Compressed air enters a robot gripper at a small block lying on its flat steel deck. A coupling valve screws into one end and a hose fitting into the opposite end, in line, both G3/8 with 22 mm hexagons that must turn clear of the deck. A pressure switch with a G1/4 thread and a 19 mm hexagon stands on top and reads the same air. Threads on the fittings are 9 mm long. Working pressure is 0.5 MPa, and the block should stand 1 MPa. The hose and coupling get tugged in use, and clay dust settles everywhere. Sixty a year.

One straight bore with a branch on top does everything asked, so the block is sawn from 6061-T6 flat bar and milled, drilled and tapped. At 60 a year nothing more elaborate pays.

The bore lies 13 mm above the deck. A 22 mm hexagon measures 12.7 mm from centre to corner, so the fittings just turn. The bore is 15.25 mm, the tap drill for G3/8, right through, with threads 11 mm deep at both ends.

At 36 mm long, the block keeps 14 mm between those threads. The G1/4 thread enters there from above, 10 mm deep, and its drilling breaks into the bore.

The block is 45 mm wide and 30 mm high. Two 4.5 mm holes for M4 screws stand at opposite corners and resist a tug from either end. They leave 5.4 mm of metal beside the G3/8 threads. Under those threads 4.7 mm remains, so 1 MPa causes only about 2 MPa of hoop stress.

CAD program (build123d, mm):

```python
"""Inlet block. G3/8 in and out along X, G1/4 on top for the supply's pressure switch."""

from build123d import *

CLEAR = {4: 4.5, 6: 6.6, 8: 9, 10: 11, 12: 13.5}
G14 = (13.157, 1.337)
G38 = (16.662, 1.337)
STUD_L = 10
INLET_L, INLET_W, INLET_H, INLET_WAY_Z, INLET_HOLES = 36, 45, 30, 13, ((-11, -16), (11, 16))
INLET_WAY, SWITCH_WAY = 15.25, 11.8  # tap drills of G3/8 and G1/4
LOW = (Align.CENTER, Align.CENTER, Align.MIN)
HIGH = (Align.CENTER, Align.CENTER, Align.MAX)

with BuildPart() as block:
    Box(INLET_L, INLET_W, INLET_H, align=LOW)
    with Locations(*INLET_HOLES):
        Hole(CLEAR[4] / 2)
    with Locations(Pos(0, 0, INLET_WAY_Z) * Rot(0, 90, 0)):
        Cylinder(INLET_WAY / 2, INLET_L, mode=Mode.SUBTRACT)
    for s in (-1, 1):
        with Locations(Pos(s * INLET_L / 2, 0, INLET_WAY_Z) * Rot(0, s * 90, 0)):
            Cylinder(G38[0] / 2, STUD_L + 1, align=HIGH, mode=Mode.SUBTRACT)
    with Locations((0, 0, INLET_H)):
        Cylinder(SWITCH_WAY / 2, INLET_H / 2, align=HIGH, mode=Mode.SUBTRACT)
        Cylinder(G14[0] / 2, STUD_L, align=HIGH, mode=Mode.SUBTRACT)

result = block.part
```
